- What it does: the thumb presses it to release the setting of a pair of pliers. It also keeps the pivot pin from falling out at the rear.
- Datum: front end of the pin's stem, with the pin locked.
- Stem: 4.9 mm outside, with a hole of 3 mm, 3.8 mm deep.
- Housing: a round recess of 13.5 mm; its rim lies 1.2 mm below the datum and its floor 3.8 mm below. Landing on that floor must end the stroke.
- Thumb force: 9 N at full stroke.
- Pull: when the pin snaps home in a dry joint, inertia may pull the button with an estimated 970 N.
- Wet hands and a damp toolbox.
- 200,000 a year.

A disc of 13 mm fills the recess with 0.25 mm to spare all round, and gives the thumb a broad face. It is 2 mm thick with a 0.3 mm dome, and its rims are rounded to R0.5. The flat underside lands on the recess floor.

The fixing has to fit a 3 mm hole, so I use a spigot pressed in with 0.08 mm of interference. At 3.5 mm long it stops 0.3 mm short of the hole's bottom, and the disc seats on the stem. A small lead-in starts it straight. I estimate a hold of about 1000 N, which barely exceeds the dry snap, so this needs a pull test.

C10C is soft enough to cold head disc and spigot in one piece. The spigot is then knurled, and nickel plating guards against damp.

CAD program (FreeCAD, mm):

```python
"""Button. Z is the pin's axis and points out toward the thumb; the brief's datum, the stem's front end, lies at z = 8.7."""

import math

import FreeCAD as App
import Part
from FreeCAD import Vector

LEAD_IN = 0.3
BUTTON_D, BUTTON_UNDER, BUTTON_T, BUTTON_DOME, BUTTON_R = 13, 8.7, 2, 0.3, 0.5
SPIGOT_HOLE_D, SPIGOT_FIT, SPIGOT_L = 3, 0.08, 3.5  # the button's knurled spigot is pressed into the stem

rim, crown = Vector(BUTTON_D / 2, 0, BUTTON_UNDER + BUTTON_T), Vector(0, 0, BUTTON_UNDER + BUTTON_T + BUTTON_DOME)
spigot, tip = (SPIGOT_HOLE_D + SPIGOT_FIT) / 2, BUTTON_UNDER - SPIGOT_L

# the dome is a shallow spherical cap centred on the axis
dome_r = ((BUTTON_D / 2) ** 2 + BUTTON_DOME**2) / (2 * BUTTON_DOME)
half_angle = math.asin(BUTTON_D / 2 / dome_r) / 2
dome_mid = Vector(dome_r * math.sin(half_angle), 0, crown.z - dome_r * (1 - math.cos(half_angle)))

outline = Part.makePolygon([
    crown,
    Vector(0, 0, tip),
    Vector(spigot - LEAD_IN / 2, 0, tip),
    Vector(spigot, 0, tip + LEAD_IN),
    Vector(spigot, 0, BUTTON_UNDER),
    Vector(BUTTON_D / 2, 0, BUTTON_UNDER),
    rim,
])
dome = Part.Arc(rim, dome_mid, crown).toShape()
profile = Part.Face(Part.Wire(outline.Edges + [dome]))
button = profile.revolve(Vector(0, 0, 0), Vector(0, 0, 1), 360)

# round both outer edges of the head
head_edges = [
    e for e in button.Edges
    if not e.Degenerated and isinstance(e.Curve, Part.Circle) and abs(e.Curve.Radius - BUTTON_D / 2) < 1e-4
]
button = button.makeFillet(BUTTON_R, head_edges)

result = button
Part.show(result)
```
